Datum: hip pivot, x to the wheel's axle, y rearward, z away from the body, from the tyre's middle; mm. The part is the body-side half of a toy cat's left rear leg, and carries its whole load.

- Hub: face at z −15.2; pilot 10.4 across; four 3 mm pegs, 2 long, on a 16.2 circle at 45° to x; 2.2 mm screws at (0, ±7.4); lead window x to 8.2, y ±2.2. Torque up to 1.2 N m, plus side knocks on the paw.
- Body's side: z −15.8, flat round the hip. The leg swings from 33° to 185° below the body's forward line, so the paw passes below and behind that flat.
- Outer half: seam at z −7.5 to x 20, climbing to 0 at x 62. Posts 4.8 across end at (−15, −6, −9), (30, 7, −7.2), (74, 23.5, −3); toe screw at (94.5, −29).
- Paw: axle at x 101.5; fixed half ball, radius 24, screwed at (100.3, 19.3) and (83.4, −6.8); tyre radius 25.
- Hock cap: 15.8 across, 1.8 thick, at (55.5, 34); a bar on this part fills its slot, 6.2 x 2.4, at −70° to x.

100,000 a year.

The hub's torque comes first: 1.2 N m / 8.1 mm / 4 = 37 N on each peg, or 37 / (3 x 2) = 6 MPa on the 2 mm wall. ABS stands that, so the shell is moulded in it like any visible half.

The peg holes are slots, 3.6 mm along the radius and 3.12 across. Across the slots the pegs have 0.06 mm a side, and the pilot has 0.075 mm in its hole, so both centre the leg. They fight only if the peg circle stands more than 0.13 mm off the pilot's centre.

A knock on the paw bends the wall round the hub. A ring and five spokes, 3.2 to 3.5 mm high and 1.1 thick at the top, carry it out toward the shell's walls. Their roots are rounded.

The face beside the body is flat at z −15.2, 0.6 mm clear. The hood reaches z −17.5, 1.7 mm past the plane of the body's side, but swings below and behind the flat, where the belly curves in. All screws but the hub's two, which go in from inside the leg, enter from this side and leave the outer half clean; sleeves for the three leg screws also take the outer half's posts.

Two pads at z −14 carry the fixed half ball. The hood's inside radius of 26.4 clears the tyre by 1.4 mm.

CAD program (build123d, mm):

```python
"""Left rear leg inner. Drawn as the right one, with y forward; the last line mirrors it, so that y points rearward."""

import math
from bisect import bisect
from collections import namedtuple
from functools import cache
from itertools import accumulate
from build123d import *

LEG_Y = 54.5  # half the track
THIGH_L = 101.5
WALL = 2.0
THIN = 1.6
GROOVE = 0.8
DRAFT = 0.75
ROOT_R, CORNER_R = 0.8, 1  # roots of ribs and bosses that carry load, and inside corners of thin and of full walls
LEDGE = 45  # the lower edge of a groove or recess in a steep flank leans out from the pull
Screw = namedtuple("Screw", "d length head high pilot clear boss well")
SMALL = Screw(2.2, 6.5, 4.2, 1.83, 1.75, 2.5, 4.8, 4.7)
SEAT, NEST = 1.6, 0.8  # plastic under a screw's head; how far a boss enters its sleeve
Leg = namedtuple("Leg", "length rows seam cap bar hood notch screws grooves vents inner_grooves plates cuffs")
THIGH = Leg(THIGH_L,
            rows=((-25, 1, 1, 0, 2, 0), (-22.5, -10, 13, 7, 2, 9), (-13, -20, 24, 16, 2, 15), (2, -25, 29, 23, 2.1, 17), (16, -26, 25, 24, 2.2, 15),
                  (29, -27, 16, 21, 2.4, 10),
                  (38, -37, 6, 17, 2.6, 8.3), (47, -44.5, -6, 13.7, 3, 8.3), (56, -46, -16, 12, 3, 9.5), (66, -42.7, -16, 11, 3, 10.5), (76, -38.3, -11.5, 11, 3, 10.5),
                  (89, -25, -5, 11, 3, 10.5)),
            seam=(7.5, 20, 62), cap=(55.5, -34), bar=70, hood=(0, 0, 2.5), notch=213, screws=((-15, 6), (30, -7), (74, -23.5)),
            grooves=((((-27, -0.5), (0.5, -1.5), (0.5, -9.5, 6), (13.5, -9.5, 6), (13.5, -1.5), (27, -2), (41.5, -13.5), (52, -6)), 3.2),
                     (((66.5, -32), (80, -24.5)), 2.6)),
            vents=(),
            inner_grooves=(),
            plates=(((-22, 14), (-6, 20.5, 30), (11, 22.5), (13, 34), (-26, 34)), ((31, -33), (37, -23.5), (44, -26), (45, -50), (31, -50))),
            cuffs=())
LEG_FACE = 39.3  # the flat that runs beside the torso
CAP_D, CAP_RING, CAP_TOP, CAP_H, CAP_BAR = 16, 21, 12.5, 1.6, (6, 2.2)
PAW_R = 24
HOOD_R, HOOD_ROOM, HOOD_FLAT, HOOD_EYE = 29, 26.4, 17.5, (36.2, 34.4)
SHUT_OFF = 3.5  # lean of the hood's lip, along which the mould's halves shut on each other
TOE_R, TOE_BACK, TOE_SEAT = 29.8, 7, -2
DOME_SCREW_R = 19.3
DOME_SCREW_A = 53.5
DOME_PAD = -14
HUB_D = 20
HUB_PILOT = 10.4
HUB_PITCH = 7.4
PEG_CIRCLE = 16.2
PEG_SLOT = (3.6, 3.12)
HUB_WINDOW = (5.25, -2.2, 8.15, 2.2, 0.5)  # in the hub that all legs share; it passes a front wheel motor's plug, and nothing here
RIB = 1.1


def sin(a):
    return math.sin(math.radians(a))


def cos(a):
    return math.cos(math.radians(a))


def tan(a):
    return math.tan(math.radians(a))


def polar(r, a, about=(0, 0)):
    return about[0] + r * cos(a), about[1] + r * sin(a)


def arch(x, y0, y1, n, foot, top, slope):
    """Half a section across X: it stands on z = foot from y0 to y1 and reaches top. n: 2 an ellipse, 3 full. slope is its draft."""
    y, half, high = (y0 + y1) / 2, (y1 - y0) / 2, top - foot
    lean, turns = min(slope * abs(high), 0.6 * half), [k * math.pi / 200 for k in range(201)]
    rise = [abs(math.sin(t)) ** (2 / n) if 0 < k < 200 else 0 for k, t in enumerate(turns)]
    fine = [Vector(x, y + (half - lean * r) * math.copysign(abs(math.cos(t)) ** (2 / n), math.cos(t)), foot + high * r) for t, r in zip(turns, rise)]
    run = [0, *accumulate((b - a).length for a, b in zip(fine, fine[1:]))]
    spots = [(bisect(run, s := run[-1] * k / 12) - 1, s) for k in range(1, 12)]
    points = [fine[0], *(fine[i] + (fine[i + 1] - fine[i]) * ((s - run[i]) / (run[i + 1] - run[i])) for i, s in spots), fine[-1]]
    ways = [Vector(0, -lean, way * high).normalized() * (run[-1] / 12) for way in (1, -1)]
    return Wire([Edge.make_spline(points, ways, parameters=list(range(13)), scale=False), Edge.make_line(points[-1], points[0])])


def stride(a, b):
    return math.hypot(b[0] - a[0], max(abs(v - u) for u, v in zip(a[1:4], b[1:4])))


def between(rows, column, s):
    """The row at which column has the value s."""
    i = min(max(bisect(column, s), 1), len(rows) - 1)
    return [u + (v - u) * (s - column[i - 1]) / (column[i] - column[i - 1]) for u, v in zip(rows[i - 1], rows[i])]


@cache
def flowing(rows, wall=0.0):
    """Many rows (x, y0, y1, height, n) on smooth curves through the given ones, or wall inside them. A row without height is a round end."""
    if wall:
        outer, inner = flowing(rows), []
        xs, most, least = [r[0] for r in outer], *((max, min) if wall > 0 else (min, max))
        first, last = rows[0][0] + wall * (not rows[0][3]), rows[-1][0] - wall * (not rows[-1][3])
        for k in range(301):
            x = first + (last - first) * (1 - cos(0.6 * k)) / 2
            lo, hi = max(x - abs(wall), xs[0]), min(x + abs(wall), xs[-1])
            near = [between(outer, xs, lo + (hi - lo) * (1 - cos(4.5 * j)) / 2) for j in range(41)]
            ball = [(r, math.copysign(math.sqrt(max(wall ** 2 - (r[0] - x) ** 2, 0)), wall)) for r in near]
            inner.append([x, most(r[1] + b for r, b in ball), least(r[2] - b for r, b in ball), least(r[3] - b for r, b in ball), near[20][4]])
        return inner
    steps = [stride(a, b) for a, b in zip(rows, rows[1:])]
    rates = [[(v - u) / h for u, v in zip(a, b)] for a, b, h in zip(rows, rows[1:], steps)]
    ends = [rate if row[3] else [0, *(1.1 * r for r in rate[1:])] for row, rate in ((rows[0], rates[0]), (rows[-1], rates[-1]))]
    slopes = [ends[0], *([(p * k + q * h) / (h + k) for p, q in zip(a, b)] for a, b, h, k in zip(rates, rates[1:], steps, steps[1:])), ends[1]]
    return [[(1 + 2 * t) * (1 - t) ** 2 * a + t * (1 - t) ** 2 * h * p + t * t * (3 - 2 * t) * b + t * t * (t - 1) * h * q
             for a, b, p, q in zip(rows[k], rows[k + 1], slopes[k], slopes[k + 1])]
            for k, h in enumerate(steps) for t in (i / 30 for i in range(30))] + [list(rows[-1])]


def seam_z(seam, x):
    """A leg's seam lies lower at the pivot and climbs to z = 0 along the leg."""
    return -seam[0] * min(max((seam[2] - x) / (seam[2] - seam[1]), 0), 1) if seam else 0


@cache
def hull(rows, wall=0.0, side=1, seam=None):
    """A smooth half body along X on one side of the seam, which it passes a little. With wall: what lies so far inside it (outside, if negative)."""
    fine = [r for r in flowing(rows, wall) if r[3] > 1.5 and r[2] - r[1] > 3]
    run = [0, *accumulate(stride(a, b) for a, b in zip(fine, fine[1:]))]
    count = min(max(round(run[-1] / 7), 14), 30)
    cuts = [between(fine, run, run[-1] * k / (count - 1)) for k in range(count)]
    near = [(cuts[max(k - 1, 0)], cuts[min(k + 1, count - 1)]) for k in range(count)]
    steep = [min(math.hypot(1, max(abs(b[1] - a[1]), abs(b[2] - a[2])) / (b[0] - a[0])), 4) for a, b in near]
    return Solid.make_loft([arch(x, y0, y1, n, seam_z(seam, x) - side * (0.7 + 0.15 * wall), seam_z(seam, x) + side * high, tan(1.5) * s)
                            for (x, y0, y1, high, n), s in zip(cuts, steep)])


def outline(points, grow=0.0, z=0.0):
    """A closed wire through corners (x, y) or (x, y, radius), grown all round."""
    corners = [(Vector(p[0], p[1], z), p[2] if len(p) > 2 else 0) for p in points]
    if sum(a.cross(b).Z for (a, _), (b, _) in zip(corners, corners[1:] + corners[:1])) < 0:
        corners.reverse()
    runs = []
    for (a, before), (b, r), (c, after) in zip(corners[-1:] + corners[:-1], corners, corners[1:] + corners[:1]):
        u, v = (b - a).normalized(), (c - b).normalized()
        m, n, turn = Vector(u.Y, -u.X), Vector(v.Y, -v.X), math.atan2(u.cross(v).Z, u.dot(v))
        reach = min(r * abs(math.tan(turn / 2)), (b - a).length * (0.48 if before else 0.9), (c - b).length * (0.48 if after else 0.9))
        r = reach / math.tan(turn / 2) if reach else 0
        runs.append((b - u * reach + m * grow, b - u * reach - m * r + (m + n).normalized() * (r + grow),
                     b + v * reach + n * grow) if reach else (b + (m + n) * (grow / (1 + m.dot(n))),))
    edges = []
    for this, following in zip(runs, runs[1:] + runs[:1]):
        if len(this) > 1:
            edges.append(Edge.make_three_point_arc(*this))
        edges.append(Edge.make_line(this[-1], following[0]))
    return Wire(edges)


def prism(points, z0, z1, draft=0.0, grow=0.0):
    """The outline at z0, carried to z1; it widens on the way by draft, or narrows if that is negative."""
    if not draft:
        return Solid.extrude(Face(outline(points, grow, z0)), (0, 0, z1 - z0))
    return Solid.make_loft([outline(points, grow, z0), outline(points, grow + abs(z1 - z0) * tan(draft), z1)], ruled=True)


def box(x0, y0, x1, y1, r=0):
    return (x0, y0, r), (x1, y0, r), (x1, y1, r), (x0, y1, r)


def band(line, width):
    """The outline of a strip along a line of corners."""
    sides = ([], [])
    for k, p in enumerate(line):
        a, b, c = (Vector(*q[:2]) for q in (line[max(k - 1, 0)], p, line[min(k + 1, len(line) - 1)]))
        u, v = ((b - a) if k else (c - b)).normalized(), ((c - b) if k < len(line) - 1 else (b - a)).normalized()
        for side, way in zip(sides, (1, -1)):
            q = b + Vector(u.Y + v.Y, -u.X - v.X) * (way * width / 2 / (1 + u.dot(v)))
            side.append((q.X, q.Y, p[2] + math.copysign(width / 2, way * u.cross(v).Z) if len(p) > 2 else 0))
    return (*sides[0], *sides[1][::-1])


def sills(body, points, side, grow=-0.1):
    """Fill the crevice behind the lower wall of a groove or recess with this outline, where that wall would stand on a steep flank as a feather edge."""
    pull, runs = Vector(0, 0, side), []

    def rim(edge, t):
        """The skin over a place on the outline, the way out of the outline there, and how steeply the skin falls that way."""
        at, normal = max(body.find_intersection_points(Axis(edge @ t, pull)), key=lambda hit: hit[0].dot(pull), default=(None, pull))
        out = (edge % t).cross(Vector(0, 0, 1))
        return at, out, out.dot(normal)

    def section(at, out, past):
        at, ramp = at + Vector(0, 0, 1).cross(out) * past, out + pull / tan(LEDGE)
        low, high = at - ramp * GROOVE, at + ramp * GROOVE
        return Wire.make_polygon([low, high, Vector(high.X, high.Y, -side * 13), Vector(low.X, low.Y, -side * 13)])

    for edge in outline(points, grow).edges():
        if rim(edge, 0.5)[2] > cos(LEDGE - 5):
            if runs and (runs[-1][-1] @ 1 - edge @ 0).length + (runs[-1][-1] % 1 - edge % 0).length < 0.01:
                runs[-1].append(edge)
            else:
                runs.append([edge])
    paths = [(path := Wire(run), 2 + int(path.length / 3)) for run in runs]
    return [Solid.make_loft([section(*rim(path, k / count)[:2], 0.4 * (2 * k / count - 1)) for k in range(count + 1)]) for path, count in paths]


def turned(profile, at=(0, 0)):
    """A solid of revolution from corners (r, z) or (r, z, radius)."""
    return Pos(*at) * Solid.revolve(Face(Plane.XZ * outline(profile)), 360, Axis.Z)


def cone(at, z0, z1, d, draft=DRAFT):
    """d across at z0, and wider by draft toward z1."""
    return turned(((0, z0), (d / 2, z0), (d / 2 + abs(z1 - z0) * tan(draft), z1), (0, z1)), at)


def rooted(half, top, floor, r=ROOT_R, draft=DRAFT):
    """One flank of a rib or boss, as corners (across, z): half wide at its top, and flared where it runs into the floor."""
    way = math.copysign(1, floor - top)
    foot, sunk = half + abs(floor - top) * tan(draft), floor + 0.05 * way
    return (half, top), (foot, sunk, r), (foot + 1.2 * r, sunk), (foot + 1.2 * r, floor + 0.5 * way)


def ball(r, at=(0, 0, 0)):
    return Pos(*at) * Solid.make_sphere(r)


def sleeve(at, z0, z1, screw):
    """The tube that carries a screw's head from the outside at z1 down to the boss that it meets at z0."""
    return cone(at, z0 - math.copysign(NEST, z1 - z0), z1, screw.well + 2.7)


def well(at, z0, z1, screw):
    """The hollow of a sleeve: socket for the boss, clearance hole, and the screw's way in."""
    way, nest, clear, wide = math.copysign(1, z1 - z0), screw.boss / 2 + 0.1, screw.clear / 2, screw.well / 2
    return turned(((0, z0 - way * NEST), (nest + 0.15, z0 - way * NEST), (nest, z0), (clear, z0), (clear, z0 + way * SEAT), (wide, z0 + way * SEAT),
                   (wide + abs(z1 - z0) * tan(0.6), z1), (0, z1)), at)


def past_seam(side, seam=None):
    """All that lies on that side of the seam."""
    line = ((-200, -seam[0]), (seam[1], -seam[0]), (seam[2], 0), (200, 0)) if seam else ((-200, 0), (200, 0))
    return Plane.XZ * prism((*line, (200, side * 150), (-200, side * 150)), -150, 150)


CUT, KEEP = Mode.SUBTRACT, Mode.INTERSECT
INNER_FACE = LEG_FACE - LEG_Y
HUB_SCREWS = ((0, HUB_PITCH), (0, -HUB_PITCH))
PEG_ANGLES = range(45, 360, 90)


def leg_hull(leg, side, wall=0.0):
    rows = tuple((x, y0, y1, *((high, n) if side > 0 else (deep, 3))) for x, y0, y1, high, n, deep in leg.rows)
    return hull(rows, wall, side, leg.seam)


def toe(leg):
    back = TOE_BACK - leg.hood[0]
    return leg.length - back, math.sqrt(TOE_R ** 2 - back ** 2)


def dome_screws(leg):
    return [polar(DOME_SCREW_R, leg.notch + a, (leg.length, 0)) for a in (DOME_SCREW_A, -DOME_SCREW_A)]


def hood_ball(leg, side, r, flat):
    return ball(r, (leg.length, 0, 0)) & prism(box(leg.length - 40, -40, leg.length + 40, 40), -side, side * flat)


def hood_opening(leg, side):
    """Where the wheel comes out of the hood. The rear lip of a hind paw is the heel that the cat sits on."""
    front, low, high = (leg.length + x for x in leg.hood)
    lean = (HOOD_FLAT + 2) * tan(SHUT_OFF)
    edge = lambda lip, rear, far, z: outline(((lip, far), (lip, 0), (rear, 0), (rear, -far), (leg.length + far, -far), (leg.length + far, far)), z=side * z)
    return Solid.make_loft([edge(front, low - (high - low) / HOOD_FLAT, 40, -1), edge(front + lean, high + (high - low) / HOOD_FLAT, 40 - lean, HOOD_FLAT + 1)], ruled=True)


def leg_joints(leg):
    """Place and height at which the two shells' screw posts meet."""
    return [(at, seam_z(leg.seam, at[0]) - (1.5 if at[0] < 40 else 3)) for at in leg.screws]


def leg_skin(leg, side):
    """The solid half of a leg with its hood: side 1 is the outer half."""
    patches, grooves, vents = ((*leg.cuffs, *leg.plates), leg.grooves, leg.vents) if side > 0 else (leg.cuffs, leg.inner_grooves, ())
    with BuildPart() as skin:
        add(leg_hull(leg, side))
        if patches:
            with BuildPart():
                add([prism(patch, -side * 10, side * 30, -0.6) for patch in patches])
                add(leg_hull(leg, side, -1.2 if leg.cuffs else -0.8), mode=KEEP)
        if grooves:
            with BuildPart(mode=CUT):
                add([prism(band(line, width), -side * 12, side * 30, 0.6, -0.2) for line, width in (*grooves, *vents)])
                add(leg_hull(leg, side, GROOVE), mode=CUT)
                for line, width in vents:
                    add(sills(leg_hull(leg, side), band(line, width), side, -0.15), mode=CUT)
        add([hood_ball(leg, side, HOOD_R, HOOD_FLAT), cone(leg.cap, side * CAP_TOP, -side * 3, CAP_RING, 2)])
        add([cone(toe(leg), 6.5 if side > 0 else TOE_SEAT, -side, 5.2),
             hood_ball(leg, side, HOOD_R + 0.5, 9) & prism(box(toe(leg)[0] - 7, 0, leg.length + 8, 40), -side * 2, side * 10, -1.5)])
        add([past_seam(-side, leg.seam), hood_opening(leg, side)], mode=CUT)
        with BuildPart(mode=CUT):  # the cap's seat, with the bar that shows through it
            add(cone(leg.cap, side * (CAP_TOP - CAP_H), side * 15, CAP_D, 0))
            add(Pos(*leg.cap) * Rot(0, 0, leg.bar) * prism(cap_bar(), side * 9, side * CAP_TOP), mode=CUT)
    return skin.part


def hub_ribs():
    """A ring and spokes carry a side load on the paw from the hub to the shell's walls."""
    top, ring = INNER_FACE + WALL + 3.5, (HUB_D + RIB) / 2 + 0.8
    section = lambda high, middle: [(middle + way * y, *rest) for way in (1, -1) for y, *rest in rooted(RIB / 2, high, INNER_FACE + WALL, RIB / 2)[::way]]
    spokes = [Rot(0, 0, a) * (Plane.YZ * prism(section(top - 0.3, 0), ring, 34)) for a in (20, 90, 165, 270, 340)]
    return [turned(section(top, ring)), *spokes]


def inner_shell(leg):
    flat = lambda wall: prism(box(-40, -60, 45, 60), INNER_FACE + wall, -40)
    pads = [cone(at, DOME_PAD, -20, 6.2) for at in dome_screws(leg)]
    with BuildPart() as room:
        add(leg_hull(leg, -1, WALL))
        add(flat(WALL), mode=CUT)
        fillet(room.faces().filter_by(Plane.XY).sort_by(Axis.Z)[0].edges(), CORNER_R)
        add(hood_ball(leg, -1, HOOD_ROOM, HOOD_FLAT - THIN))
        add([*(sleeve(at, z, -30, SMALL) for at, z in leg_joints(leg)), *pads], mode=CUT)
        add(hub_ribs(), mode=CUT)
    with BuildPart() as shell:
        add(leg_skin(leg, -1))
        add(flat(0), mode=CUT)
        add(room.part, mode=CUT)
        add(ball(PAW_R + 0.15, (leg.length, 0, 0)) - pads, mode=CUT)
        add(cone((leg.length, 0), 0, -20, HOOD_EYE[1], 0), mode=CUT)
        add([*(well(at, z, -30, SMALL) for at, z in leg_joints(leg)), *(cone(at, -20, 1, SMALL.clear, 0) for at in (*dome_screws(leg), *HUB_SCREWS, toe(leg))),
             cone((0, 0), -20, -10, HUB_PILOT + 0.15, 0), prism(box(0, *HUB_WINDOW[1:]), -20, -10, grow=0.1)], mode=CUT)
        with BuildSketch(Plane.XY.offset(-20)):
            with PolarLocations(PEG_CIRCLE / 2, len(PEG_ANGLES), PEG_ANGLES[0]):
                SlotOverall(*PEG_SLOT)
        extrude(amount=10, mode=CUT)
        add([*(cone(at, DOME_PAD - SEAT, -25, SMALL.well) for at in dome_screws(leg)), cone(toe(leg), TOE_SEAT, -20, SMALL.well)], mode=CUT)
    return shell.part


def cap_bar():
    return box(-CAP_BAR[0] / 2, -CAP_BAR[1] / 2, CAP_BAR[0] / 2, CAP_BAR[1] / 2)


@cache
def make_thigh_inner_right():
    return inner_shell(THIGH)


result = mirror(make_thigh_inner_right(), Plane.XZ)
```
